Two driven wheels carry a toy robot across smooth floors. Design the wheel body that joins the axle to the tyre.

Zero is the middle of the tread, positive outward along the axle; mm.

- Axle: steel, 2.5 across, knurled near its end, which lies at +2.3. It comes from the inner side only.
- Tyre: soft rubber, 32 outside and 5 wide. Its bore is 27.2 as moulded, to be stretched by 0.8, with a groove 0.5 deep round the middle, 2.2 wide at its mouth.
- Space in the toy: from -4 to +4.5.
- Torque up to 60 N mm; the robot's whole weight of 4.1 N may rest on one wheel.
- The axle's end must not be exposed to a child.
- Falls from 850 mm.
- Yearly number: 200,000.

Injection moulded ABS is tough in falls and takes a press fit, so the wheel needs neither screw nor key.

The bore is 2.47 for the 2.5 axle. It is blind and 5.8 deep: the axle is pressed to its floor, which sets the track, and 1.2 of plastic covers the steel end. The hub round it is about 5.5 across, which leaves 1.5 of wall.

A rim 28 across gives the tyre its stretch. It is 7 wide, so 1 shows on each side of the tyre and still clears the space. A bead 0.5 high enters the tyre's groove and keeps it from walking off in turns. The mould parts round that bead, so it is no undercut.

A disc 1.6 thick joins hub and rim, with six ribs on its outer face.

The part in FreeCAD (millimetres):

```python
"""Wheel. z runs outward from the middle of the tread."""

import math
import FreeCAD as App
import Part
from FreeCAD import Vector

RIB = 1.1
DRAFT = 0.7
TRACK = 90
RIM_D = 28
RIM_W = 7
AXLE_D = 2.5
BEAD = 0.5
AXLE_X = 2.3
AXLE_LONG = 45


def tan(degrees):
    return math.tan(math.radians(degrees))


def polar(r, degrees):
    return r * math.cos(math.radians(degrees)), r * math.sin(math.radians(degrees))


def turned(profile):
    """A profile of corners (radius, h) turned about z."""
    points = [Vector(*polar(u, 40), h) for u, h in profile]
    face = Part.Face(Part.makePolygon(points + points[:1]))
    return face.revolve(Vector(0, 0, 0), Vector(0, 0, 1), 360)


def web(r0, r1, degrees, h0, h1, t=RIB):
    """A radial rib from r0 to r1, t thick at its free edge h0."""
    wires = []
    for h in (h0, h1):
        grow = abs(h - h0) * tan(DRAFT)
        x0, x1, y = r0 - grow, r1 + grow, t / 2 + grow
        points = [Vector(x0, -y, h), Vector(x1, -y, h), Vector(x1, y, h), Vector(x0, y, h)]
        wires.append(Part.makePolygon(points + points[:1]))
    rib = Part.makeLoft(wires, True, True)
    return rib.rotated(Vector(0, 0, 0), Vector(0, 0, 1), degrees)


AXLE_SEAT = AXLE_D - 0.03


def blind_bore(d, mouth, floor):
    """A bore with a lead-in, and a floor that the shaft is pressed against."""
    return turned([(0, mouth), (d / 2 + 0.2, mouth), (d / 2, mouth + math.copysign(0.2, floor - mouth)), (d / 2, floor), (0, floor)])


def wheel_bore():
    return blind_bore(AXLE_SEAT, -RIM_W / 2, AXLE_X + AXLE_LONG - TRACK / 2)


r, half = RIM_D / 2, RIM_W / 2
side = [(r + BEAD, 0.5), (r, 0.8), (r - 0.04, half - 0.4), (r - 0.4, half), (r - 1.4, half), (r - 1.5, 0.8), (2.8, 0.8), (2.7, half), (0, half)]
wheel = turned([(u, -z) for u, z in side[::-1]] + side)
wheel = wheel.multiFuse([web(2, r - 1, a, half - 0.6, 0) for a in range(0, 360, 60)]).removeSplitter()
wheel = wheel.cut(wheel_bore())

result = wheel
Part.show(result)
```
